Eight posts hold the guard rail round a simulator's roof deck, which makes 96 a year. A post stands on the deck's 3 mm steel sheet, over a 60 mm box beam that is welded underneath, with its outer face against an upright steel edge that rises 103 mm. Measured from the deck, it carries a 42.4 mm top rail centred at 1,113 mm and a 33.7 mm middle rail at 553 mm. Both rails are bent at the corner beforehand and run on past the post without a break. The posts are at most 1,040 mm apart, the port rail runs on 760 mm past its foremost post to a free end, and people may lean on the top rail with 300 N per metre. The starboard rails end at the front face of their foremost post, from which a gate of the same height reaches 720 mm forward. The whole rail rides on a moving platform, so no joint may rattle.

The rails are not to be cut, so they pass through the post. It slides along them to its place and is then welded to rails, deck and edge, which leaves nothing to rattle.

I saw it from 50 × 50 × 3 box section in S235. That width takes a 43.5 mm hole for the top rail and a 35 mm hole for the middle one, and the flat outer face lies against the edge for welding. Holes of 42.5 and 34 mm would be too tight to slide: they leave 0.1 and 0.3 mm on tubes that may be 0.5 mm over size. The wider ones leave 0.6 and 0.8 mm even on the largest tubes, and the welds close the gap. The length is 1,143 mm, 30 above the top rail's centre, so that just over 8 mm of metal closes over the hole.

The foot is the critical section. Between two others, a post takes 300 × 1.04 = 312 N, and 312 N × 1,113 mm gives about 45 MPa there. The post beside the rail's free end takes about 460 N, which gives about 66 MPa. The gate's post takes slightly less, about 440 N, when people lean on the gate too. At the middle rail's hole the moment has halved, and the stress is lower even with the holes taken out.

The part in CadQuery (millimetres):

```python
"""Roof post, lying along x: its foot, which stands on the deck, is at x = 0, and the rails pass through it along y."""

import cadquery as cq


def box_section(w, h, wall):
    return {"w": w, "h": h, "wall": wall, "r": 2 * wall}


DECK_T = 3
POST = box_section(50, 50, 3)
POST_OVER = 30
STUD = box_section(60, 60, 3)
ROOF_Z = 5640
ROOF_EDGE = {"type": "angle", "w": 100, "h": 170, "wall": 4}
ROOF_DECK_Z = ROOF_Z + ROOF_EDGE["wall"] + STUD["h"] + DECK_T
ROOF_RAIL_Z = 6820
ROOF_MID_RAIL_Z = 6260


def profile(section):
    """The sketch of a stock section."""
    w, h, wall, r = (section[size] for size in ("w", "h", "wall", "r"))
    inside = cq.Sketch().rect(w - 2 * wall, h - 2 * wall).vertices().fillet(r - wall)
    return cq.Sketch().rect(w, h).vertices().fillet(r).reset().face(inside, mode="s")


def rail_holes(top, mid):
    """Wide enough to slide along rails of 42.4 and 33.7 that are 0.5 over size."""
    return [(x, d) for x, d in ((top, 43.5), (mid, 35))]


ROOF_POST_HOLES = rail_holes(ROOF_RAIL_Z - ROOF_DECK_Z, ROOF_MID_RAIL_Z - ROOF_DECK_Z)
length = ROOF_RAIL_Z - ROOF_DECK_Z + POST_OVER

bar = cq.Workplane("YZ").placeSketch(profile(POST)).extrude(length)
for x, d in ROOF_POST_HOLES:
    bar = bar.cut(cq.Workplane("XZ").center(x, 0).circle(d / 2).extrude(POST["w"], both=True))

result = bar
```
